On top of a robot's turret, where the cable bundle leaves a fixed central tube, a cap must close the opening and carry the gland that grips the cables. Taking the turret's milled Ø159 boss face as zero, the tube is Ø100 and ends 7 mm above it. A lip seal of Ø120 lies in the boss, its back 1 mm below the face, and must not climb out. Four M6 threads lie on a 144 mm circle, at 0°, 90°, 180° and 270°. The gland is 100 mm square, needs a Ø80 hole, and is held by four M6 screws at (±40, ±40) mm. The cap turns round the tube at up to 80°/s and keeps out dust and water jets; 60 are made a year.

Everything here is round except the gland's screw pattern, so the cap is turned from thick-walled S235 tube, drilled, tapped and painted. The loads are only those of the cables.

A flange of Ø160 × 8 mm sits on the boss. Its inner edge, at Ø106, covers the rim of the Ø120 seal and keeps it in. The same bore clears the tube by 3 mm all round and reaches 10 mm up, 3 mm above the tube's end, so nothing rubs as the turret turns.

Above that, the hole narrows to the gland's 80 mm. The top is 16 mm thick, which takes M6 threads 10 mm deep without breaking into the space below. The body is Ø130: the gland's threads lie 57 mm from the middle and keep about 5 mm of metal outside them, while the flange screws' heads, which begin at 67 mm, stay clear of the body. The cap stands 26 mm high. Its flange meets the boss metal on metal, and laid dry, that joint can't be trusted to keep out water jets. So the flange is bedded in liquid gasket. Its underside is masked when the cap is painted, and at assembly a thin, unbroken bead goes round it on a Ø130 circle, between the seal, which ends 60 mm from the middle, and the four screw holes, which begin at 68.7 mm. Water that gets past the screws thus stays outside the bead. Whether the joint then keeps out water jets is to be tested.

The part in build123d (millimetres):

```python
"""Cable cap. z points up, and the turret's boss face, the brief's zero, lies at z = 453."""

import math
from typing import NamedTuple
from build123d import *

GLANDS = {2: (1.6, 2.7), 3: (2.4, 4)}  # an O-ring's cord: depth and width of its groove
PITCH = {3: 0.5, 4: 0.7, 5: 0.8, 6: 1, 8: 1.25, 10: 1.5, 12: 1.75, 16: 2, 20: 2.5}
CLEAR = {3: 3.4, 4: 4.5, 5: 5.5, 6: 6.6, 8: 9, 10: 11, 12: 13.5, 16: 17.5, 20: 22}
TAP_DRILL = {3: 2.5, 4: 3.3, 5: 4.2, 6: 5, 8: 6.8, 10: 8.5, 12: 10.2, 16: 14, 20: 17.5}
PLUG_PITCH = 1.5
PORT_THREAD = 16
LARGE_ENTRY = (50, 40, 80)
UP = Plane.XY


def polar(radius, angle):
    return radius * math.cos(math.radians(angle)), radius * math.sin(math.radians(angle))


def ring(circle, count, first=0, centre=(0, 0)):
    """The places of a bolt circle."""
    return [(centre[0] + u, centre[1] + v) for u, v in (polar(circle / 2, first + 360 * k / count) for k in range(count))]


def corners(u, v, centre=(0, 0)):
    return [(centre[0] + a * u, centre[1] + b * v) for a, b in ((1, 1), (-1, 1), (-1, -1), (1, -1))]


class Holes(NamedTuple):
    """Holes that enter at a station of a frame and run its way (+1 or -1)."""
    frame: Plane
    at: float
    way: int
    places: list
    d: float
    depth: float
    kind: str = "drilled"  # drilled, pointed, reamed, reamed blind, tapped, tapped through, or port


class Flat(NamedTuple):
    """A machined flat or pocket between two corners, cut from the station mouth down to floor."""
    frame: Plane
    mouth: float
    floor: float
    low: tuple
    high: tuple
    radius: float = 12


class Shape(NamedTuple):
    """A turned shape about z: steps (diameter, from, to) outside and inside, and grooves of the same form."""
    outside: list
    inside: list = []
    grooves: list = []
    edge: float = 0.5
    recesses: list = []  # grooves in the bore


class ORing(NamedTuple):
    """An O-ring about z, at a station. On a spigot, d is the bore that it seals. In a face, d is its own bore, and its groove runs the way +1 or -1."""
    d: float
    at: float
    way: int = 0
    cord: int = 3


LEAD_IN = 1


def spun(points):
    """The solid that an outline of (radius, z) makes about z."""
    return Solid.revolve(Face(Wire.make_polygon([(r, 0, z) for r, z in points])), 360, Axis.Z)


def entry_taps(frame, face, way, entry):
    """The threads for a cable gland that stands round a frame's axis."""
    return Holes(frame, face, way, corners(entry[1], entry[1]), 6, 10, "tapped")


def long_port(holes):
    """A port through a thick wall is tapped only at its mouth."""
    return holes.kind == "port" and holes.depth > PORT_THREAD + 5


def drill_depth(holes):
    return holes.depth + 3 * PITCH[holes.d] if holes.kind == "tapped" else holes.depth


def ring_bore(o_ring):
    return o_ring.d if o_ring.way else o_ring.d - 2 * GLANDS[o_ring.cord][0]


def gland(o_ring):
    """The groove of an O-ring on a spigot: (diameter, from, to)."""
    half = GLANDS[o_ring.cord][1] / 2
    return ring_bore(o_ring), o_ring.at - half, o_ring.at + half


def cutters(feature):
    """The solids that a feature takes away."""
    if isinstance(feature, ORing):
        (deep, wide), (d, z0, z1) = GLANDS[feature.cord], gland(feature)
        r0, r1 = d / 2, feature.d / 2 + 1
        if feature.way:
            r0, r1, z0, z1 = (d + feature.cord - wide) / 2, (d + feature.cord + wide) / 2, feature.at, feature.at + feature.way * deep
        return [spun([(r0, z0), (r1, z0), (r1, z1), (r0, z1)])]
    if isinstance(feature, Flat):
        (u0, v0), (u1, v1) = feature.low, feature.high
        face = outline([(u, v, feature.radius) for u, v in ((u0, v0), (u1, v0), (u1, v1), (u0, v1))])
        return [feature.frame.location * Pos(0, 0, feature.floor) * Solid.extrude(face, (0, 0, feature.mouth - feature.floor))]
    if isinstance(feature, Holes):
        r, z, way = feature.d / 2, feature.at, feature.way
        points = [(0, z - way * 0.2), (r, z - way * 0.2), (r, z + way * feature.depth)]
        if feature.kind == "tapped":
            core = TAP_DRILL[feature.d] / 2
            points += [(core, z + way * feature.depth), (core, z + way * drill_depth(feature))]
        if long_port(feature):
            core, step = r - PLUG_PITCH / 2, z + way * PORT_THREAD
            points[2:] = [(r, step), (core, step), (core, z + way * feature.depth)]
        if feature.kind == "reamed blind":
            points += [(r - 0.15, z + way * feature.depth), (r - 0.15, z + way * (feature.depth + 0.5))]
        points.append((0, points[-1][1] + way * 0.6 * points[-1][0] * (feature.kind in ("pointed", "reamed blind"))))
    else:
        r, inner, out = feature.d / 2, feature.boss / 2, math.copysign(1, feature.mouth - feature.floor)
        points = [(inner, feature.floor), (r, feature.floor), (r, feature.mouth), (inner, feature.mouth)]
        if feature.rim is not None and feature.boss:
            points[3:] = [(inner - LEAD_IN, feature.mouth), (inner - LEAD_IN, feature.rim), (inner, feature.rim - out * LEAD_IN)]
        elif feature.rim is not None:
            points[2:3] = [(r, feature.rim - out * LEAD_IN), (r + LEAD_IN, feature.rim), (r + LEAD_IN, feature.mouth)]
    solid = spun(points)
    return [feature.frame.location * Pos(u, v) * solid for u, v in feature.places]


def machine(*features):
    """Cuts seats, flats, grooves and holes from the part that is being built."""
    for feature in features:
        add(cutters(feature), mode=Mode.SUBTRACT)


def contour(steps, edge, sign):
    """The (radius, z) corners of turned steps, with a chamfer on each edge that stands out. sign: 1 outside, -1 inside. A cone has two diameters."""
    ends = [(d if isinstance(d, tuple) else (d, d)) for d, _, _ in steps]
    points = []
    for k, ((d0, d1), (_, z0, z1)) in enumerate(zip(ends, steps)):
        broken = sign > 0 or d0 > CLEAR[16]  # a screw's hole keeps its sharp seat
        before = broken * sign * (d0 - ends[k - 1][1]) / 2 if k else edge
        after = broken * sign * (d1 - ends[k + 1][0]) / 2 if k + 1 < len(steps) else edge
        points += [(d0 / 2 - sign * edge, z0), (d0 / 2, z0 + edge)] if edge and before >= edge and d0 == d1 > 0 else [(d0 / 2, z0)]
        points += [(d1 / 2, z1 - edge), (d1 / 2 - sign * edge, z1)] if edge and after >= edge and d0 == d1 > 0 else [(d1 / 2, z1)]
    return [p for k, p in enumerate(points) if not k or math.dist(p, points[k - 1]) > 1e-6]


def turned(shape):
    z0, z1 = shape.outside[0][1], shape.outside[-1][2]
    with BuildPart() as part:
        with BuildSketch(Plane.XZ):
            Polygon((0, z0), *contour(shape.outside, shape.edge, 1), (0, z1), align=None)
        revolve(axis=Axis.Z)
        if shape.inside:
            bore = contour(shape.inside, shape.edge, -1)
            if shape.inside[0][1] > z0:  # a blind end is square
                bore[:2] = [(bore[1][0], bore[0][1])]
            if shape.inside[-1][2] < z1:
                bore[-2:] = [(bore[-2][0], bore[-1][1])]
            add(spun([(0, bore[0][1]), *bore, (0, bore[-1][1])]), mode=Mode.SUBTRACT)
        for d, a, b in shape.grooves:
            add(spun([(d / 2, a), (d, a), (d, b), (d / 2, b)]), mode=Mode.SUBTRACT)
        for d, a, b in shape.recesses:
            add(rod(UP, d, a, b), mode=Mode.SUBTRACT)
    return part.part


def rod(frame, d, z0, z1, place=(0, 0)):
    """A plain cylinder along a frame's axis."""
    return frame.location * Pos(*place, min(z0, z1)) * Solid.make_cylinder(d / 2, abs(z1 - z0))


def outline(points):
    """A face from corners (x, y) or (x, y, radius)."""
    face = Face(Wire.make_polygon([(p[0], p[1], 0) for p in points]))
    for p in points:
        if len(p) > 2 and p[2]:
            face = face.fillet_2d(p[2], [min(face.vertices(), key=lambda v: math.dist((v.X, v.Y), p[:2]))])
    return face if face.normal_at().Z > 0 else -face


TUBE_D = 100
DOME_TOP = 445
CAP_SEAT, CAP_SCREWS = DOME_TOP + 8, ring(144, 4, 0)


def drilled(blank, *features):
    with BuildPart() as part:
        add(blank)
        machine(*features)
    return part.part


TUBE_TOP = 460
CAP_FLANGE, CAP_TOP = CAP_SEAT + 8, TUBE_TOP + 19
# The flange's underside stays free of paint: at assembly it is bedded on the boss in liquid gasket, inside the screw holes.
CABLE_CAP = Shape([(160, CAP_SEAT, CAP_FLANGE), (130, CAP_FLANGE, CAP_TOP)], [(TUBE_D + 6, CAP_SEAT, TUBE_TOP + 3), (LARGE_ENTRY[2], TUBE_TOP + 3, CAP_TOP)], edge=1)
CABLE_CAP_HOLES = [Holes(UP, CAP_FLANGE, -1, CAP_SCREWS, CLEAR[6], CAP_FLANGE - CAP_SEAT), entry_taps(UP, CAP_TOP, -1, LARGE_ENTRY)]

result = drilled(turned(CABLE_CAP), *CABLE_CAP_HOLES)
```
